- 120,000 a year, four to each toy quadcopter; it covers one geared drive at an arm's end and carries a blade guard.
- Datum: rotor axis at the body seam, z up, x outward.
- Lower shell: pod outline of 19 mm radius. Nose screw 1.4 x 4 from below at x = 18, head at z = -1.5, in a 3.1 mm socket 0.5 mm deep.
- Upper shell ends at x = -35.6.
- Drive carrier: its tail, top at z = -4, must be clamped at x = -28 by a 1.7 x 6 screw from below, head at z = -6.
- Shaft tube: 5.6 mm across, up to z = 14.9.
- Motor: 8.5 mm can at x = -10.8, top at z = 8.2, to be kept from lifting; its wires leave upward and bend inboard, up to z = 12.
- Guard: two 3 mm pegs at y = ±10.6, reaching z = 1.4, with its underside at z = 7.1. One takes a 1.4 x 6 screw from below, washer head at z = 1.1.
- A wall bump of 95 mJ arrives through the guard.

The tall things under this cover are the motor, its wires and the shaft tube, and all lie on one line. So the pod stays low at 7 mm, and a narrow hump rises to 14.4 mm over them. The tube passes through a 5.9 mm hole.

PP, moulded 0.8 mm thick, gives in a bump instead of cracking. Stepped ribs inside the hump stop 0.05 mm over the motor can and run 1.5 mm down beside it, so the motor can neither lift nor lean sideways.

The guard's sockets are 3.1 mm tubes, open below. Their lower ends at z = 1.1 seat the washer head, and their tops at z = 7.1 stand just proud of the pod, so the guard rests on them alone.

A 3.4 mm boss reaches down to the carrier's tail, and its screw holds cover and carrier together with 4 mm in the boss. A rounded ear at the nose takes the second screw. Six slots flank the hump.

The part in CadQuery (millimetres):

```python
"""Pod cover. Here x runs outward from the aircraft's centre, so the rotor's axis stands at x = 134; z = 0 is the body seam."""

import math
import cadquery as cq

ROTOR_R = 134
DRAFT = 1
LEAST_DRAFT = 0.6
PLAY = 0.1  # between mouldings that lie in each other
LEAD_IN = 0.3
WALL = 0.8
WAIST = 32.2  # where two arms meet, along and across each
POD_R = 19
POD_TOP = 7
RIM = ((WAIST, WAIST), (45.6, 22.7), (68.4, 16), (91, 12.8), (107, 12.1), (114, 12.6), (120, 15), (127, 18), (ROTOR_R, POD_R))  # x, half width
CROWN = ((0, 25.2), (23, 24), (44, 20.4), (65, 15.5), (85, 11.2), (108, 7.9), (125, POD_TOP), (140, POD_TOP))  # radius, height
FULLNESS = (2, 4.5)  # of the sections of arm and pod; 2 is an ellipse
POD_BLEND = (106, 132)  # where the arm's section turns into the pod's
RIM_LEAN = 0.06  # leans the skin in from the seam, for draft
SECTION_STEP = 3.2
COVER_X = 98.5  # joint between upper shell and pod cover
SCREW_PILOT = 1.35
SCREW_BOSS = 3.6
SMALL_PILOT = 1.1
SMALL_BOSS = 3
SCREW_L = 6
SMALL_L = 4
TIP_ROOM = 0.6  # under a screw's tip
POD_VENTS = ((116, 7.9, 11), (120.1, 8.5, 12.7), (124.2, 10.2, 14.8))
POD_VENT_W = 1.9
TAIL_X = 106
NOSE_X = 152
NOSE_SCREW_Z = -1.5
NOSE_SPIGOT = 0.5
EAR_X = 150.8
EAR_R = 4.7
EAR_UP = 3.9
HUMP_R, HUMP_TAIL_R, HUMP_L, HUMP_TOP, HUMP_EDGE, HUMP_DRAFT = 7.4, 5.4, 30, 14.4, 1.5, 2
HUMP_RIDGE = ((97, 3.6), (105, 7.6), (112, 11), (122, 13.8), (ROTOR_R, HUMP_TOP), (144, 14))  # x, height
HUMP_SLOT_Y, HUMP_SLOT_L, HUMP_SLOT_W = 4.7, 3.4, 1.1
RIB = 0.7
MODULE = 0.3
PINION_TEETH = 12
GEAR_TEETH = 60
CENTRES = MODULE * (PINION_TEETH + GEAR_TEETH) / 2
MOTOR_D = 8.5
MOTOR_L = 20
MOTOR_Z = -11.8
TUBE_D = 5.6
DECK_Z = -5
DECK_T = 1
GUARD_Z = 7.1
GUARD_PLATE_TOP = 10.9
PEG_Y = 10.6
PEG_D = 3
PEG_Z = 1.1
PEG_LAND_Z = 4


def tan(degrees):
    return math.tan(math.radians(degrees))


def both(x, y):
    return [(x, y), (x, -y)]


def pin(at, d, root, tip, slope=DRAFT):
    """Round bosses, or the holes that core pins leave: d across at the height tip, and wider by their draft toward root."""
    root_r = d / 2 + abs(tip - root) * tan(slope)
    body = (
        cq.Workplane("XZ")
        .polyline([(0, root), (root_r, root), (d / 2, tip), (0, tip)])
        .close()
        .revolve(360, (0, 0, 0), (0, 1, 0))
        .rotate((0, 0, 0), (0, 0, 1), 37)
        .val()
    )
    return cq.Workplane("XY").pushPoints(at).eachpoint(lambda loc: body.moved(loc))


def pad(at, length, width, root, tip):
    """Ribs that hang from root: length x width at the height tip, and wider by their draft toward root."""
    grow = (root - tip) * tan(DRAFT)
    body = (
        cq.Workplane("XY", origin=(0, 0, tip))
        .rect(length, width)
        .workplane(offset=root - tip)
        .rect(length + 2 * grow, width + 2 * grow)
        .loft(ruled=True)
        .val()
    )
    return cq.Workplane("XY").pushPoints(at).eachpoint(lambda loc: body.moved(loc))


def sampled(points, start=0, end=0):
    """Points close together on the smooth curve through points, with these slopes at its ends."""
    line = cq.Edge.makeSpline([cq.Vector(*p) for p in points], [cq.Vector(1, s).normalized() for s in (start, end)])
    return [(p.x, p.y) for p in (line.positionAt(k / 400) for k in range(401))]


rim_line = sampled(RIM, -1)
crown_line = sampled(CROWN)


def along(line, x):
    """The height of a sampled curve at x."""
    k = min(max(sum(px < x for px, _ in line), 1), len(line) - 1)
    (x0, y0), (x1, y1) = line[k - 1], line[k]
    return y0 + (y1 - y0) * (x - x0) / (x1 - x0)


def rim(x, inset=0):
    """The point of the seam's outline at x along an arm, moved in square to it."""
    slope = 0 if x == ROTOR_R else along(rim_line, x + 0.5) - along(rim_line, x - 0.5)
    return cq.Vector(x, along(rim_line, x)) + cq.Vector(slope, -1).normalized() * inset


def skin_section(x, inset):
    """Half a section of the body from the arm's spine to the rim at x, above the seam."""
    spine, edge = cq.Vector(x, 0), rim(x, inset)
    s = min(max((x - POD_BLEND[0]) / (POD_BLEND[1] - POD_BLEND[0]), 0), 1)
    arm, pod = FULLNESS
    fullness = arm + (pod - arm) * s * s * (3 - 2 * s)
    points = []
    for k in range(13):
        t = math.sin(k * math.pi / 24)
        p = spine + (edge - spine) * t
        across = min(p.x * p.y / (edge.x * edge.y), 1)
        crown_slope = along(crown_line, p.Length + 0.5) - along(crown_line, p.Length - 0.5)
        height = along(crown_line, p.Length) - inset * math.hypot(1, crown_slope)
        rise = (math.sqrt(1 - across**fullness + RIM_LEAN**2) - RIM_LEAN) / (math.hypot(1, RIM_LEAN) - RIM_LEAN)
        points.append(cq.Vector(p.x, p.y, height * rise * (k < 12)))
    return cq.Wire.assembleEdges(
        [
            cq.Edge.makeSpline(points, parameters=[float(k) for k in range(13)]),
            cq.Edge.makeLine(points[-1], spine),
            cq.Edge.makeLine(spine, points[0]),
        ]
    )


def sewn(halves):
    """One solid from solids that stand face to face."""
    faces = [(face, face.Center()) for solid in halves for face in solid.Faces()]
    outside = [face for face, at in faces if sum((at - other).Length < 0.01 for _, other in faces) == 1]
    return cq.Solid.makeSolid(cq.Shell.makeShell(outside)).fix().clean()


def skin(inset, start):
    """The solid under the skin, or under a surface inset from it, of one arm along x."""
    count = round((ROTOR_R - start) / SECTION_STEP)
    sections = [skin_section(start + (ROTOR_R - start) * k / count if k < count else ROTOR_R, inset) for k in range(count + 1)]
    half = [
        cq.Solid.makeLoft(sections),
        cq.Solid.revolve(cq.Face.makeFromWires(sections[-1]), 90, cq.Vector(ROTOR_R, 0, 0), cq.Vector(ROTOR_R, 0, -1)),
    ]
    return cq.Workplane(obj=sewn(half + [solid.mirror("XZ") for solid in half]))


def teardrop(r, tail_r, length, z):
    """A round end of radius r at the rotor's axis, drawn out to a smaller one at -length."""
    sin = (r - tail_r) / length
    cos = math.sqrt(1 - sin * sin)
    head, tail = both(-r * sin, r * cos), both(-length - tail_r * sin, tail_r * cos)
    return (
        cq.Workplane("XY", origin=(ROTOR_R, 0, z))
        .moveTo(*head[1])
        .threePointArc((r, 0), head[0])
        .lineTo(*tail[0])
        .threePointArc((-length - tail_r, 0), tail[1])
        .close()
        .val()
    )


def hump(inset):
    """The housing over motor and shaft tube."""
    top = HUMP_TOP + 1
    outlines = [
        teardrop(HUMP_R - inset - z * tan(HUMP_DRAFT), HUMP_TAIL_R - inset - z * tan(HUMP_DRAFT), HUMP_L, z) for z in (0, top)
    ]
    ridge = [(x, z - inset * (1.1 if x < ROTOR_R else 1)) for x, z in HUMP_RIDGE]
    under_ridge = (
        cq.Workplane("XZ", origin=(0, POD_R, 0))
        .moveTo(*ridge[0])
        .spline(ridge[1:], includeCurrent=True)
        .lineTo(ridge[-1][0], -1)
        .lineTo(ridge[0][0], -1)
        .close()
        .extrude(2 * POD_R)
    )
    return (
        cq.Workplane(obj=cq.Solid.makeLoft(outlines, True))
        .intersect(under_ridge)
        .faces(">Z")
        .edges()
        .fillet(HUMP_EDGE - inset)
    )


def ear(height):
    """The knob at the pod's nose that takes a screw."""
    sunk = height / 8  # for draft
    start = math.asin(sunk / (height + sunk))
    return (
        cq.Workplane("XZ")
        .moveTo(0, 0)
        .lineTo(EAR_R * math.cos(start), 0)
        .ellipseArc(EAR_R, height + sunk, math.degrees(start), 90)
        .close()
        .revolve(360, (0, 0, 0), (0, 1, 0))
        .rotate((0, 0, 0), (0, 0, 1), 180)
        .translate((EAR_X, 0, 0))
    )


tail = [(TAIL_X, 0)]
nose = [(NOSE_X, 0)]
pegs = both(ROTOR_R, PEG_Y)

room = (
    skin(WALL, COVER_X - 3)
    .union(hump(WALL))
    .cut(pin(nose, SMALL_BOSS, POD_TOP, -1))
    .cut(pin(tail, SCREW_BOSS + 2 * PLAY, HUMP_TOP, POD_TOP - WALL))  # root of the tail's boss
    .cut(pin(pegs, PEG_D + 2 * (WALL + PLAY), POD_TOP, PEG_Z))
)
for y, reach in ((MOTOR_D / 2 - 1.2, 0), (MOTOR_D / 2 + PLAY / 2, 1.5)):  # stepped ribs hold the motor down and steady it
    ribs = both(ROTOR_R - CENTRES, y + HUMP_R / 4)
    room = room.cut(pad(ribs, RIB, HUMP_R / 2, HUMP_TOP, MOTOR_Z + MOTOR_L + PLAY / 2 - reach))

# all that lies inboard of the joint between upper shell and pod cover; its face leans for draft
inboard = (
    cq.Workplane("XY")
    .box(POD_R, 2 * POD_R, 2 * POD_R)
    .translate((-POD_R / 2, 0, 0))
    .rotate((0, 0, 0), (0, 1, 0), DRAFT)
    .translate((COVER_X + PLAY, 0, 0))
)

cover = (
    skin(0, COVER_X - 2)
    .union(hump(0))
    .union(ear(EAR_UP))
    .union(pin(pegs, PEG_D + 2 * (WALL + 2 * PLAY), POD_TOP - WALL, GUARD_Z))  # seats of the guard
    .cut(room)
    .cut(inboard)
)
for x, y0, y1 in POD_VENTS:
    cover = cover.cut(
        cq.Workplane("XY", origin=(0, 0, WALL))
        .pushPoints(both(x, (y0 + y1) / 2))
        .rect(POD_VENT_W, y1 - y0)
        .extrude(CROWN[0][1])
        .edges("|Z")
        .fillet(POD_VENT_W / 4)
    )

# clamps the carrier's tail
cover = cover.union(pin(tail, SCREW_BOSS - 2 * PLAY, along(crown_line, TAIL_X) - WALL / 2, DECK_Z + DECK_T, LEAST_DRAFT))
cover = cover.cut(pin(tail, SCREW_PILOT, DECK_Z, DECK_Z + SCREW_L + 2, 0))

cover = cover.union(pin(nose, SMALL_BOSS - PLAY, PLAY, -NOSE_SPIGOT))
cover = cover.cut(pin(nose, SMALL_PILOT, -NOSE_SPIGOT, NOSE_SCREW_Z + SMALL_L + TIP_ROOM, 0))

cover = (
    cover.cut(pin(pegs, PEG_D + PLAY, PEG_LAND_Z, PEG_Z, 0))
    .cut(pin(pegs, PEG_D + PLAY, GUARD_Z, PEG_LAND_Z, LEAST_DRAFT))
    .cut(pin(pegs, PEG_D + PLAY, GUARD_Z, GUARD_Z - LEAD_IN, 45))
)

cover = cover.cut(
    cq.Workplane("XY", origin=(ROTOR_R, 0, GUARD_PLATE_TOP))
    .circle(TUBE_D / 2 + 1.5 * PLAY)
    .pushPoints(both(0, HUMP_SLOT_Y))
    .slot2D(HUMP_SLOT_L, HUMP_SLOT_W)
    .extrude(POD_TOP)
)

result = cover
```
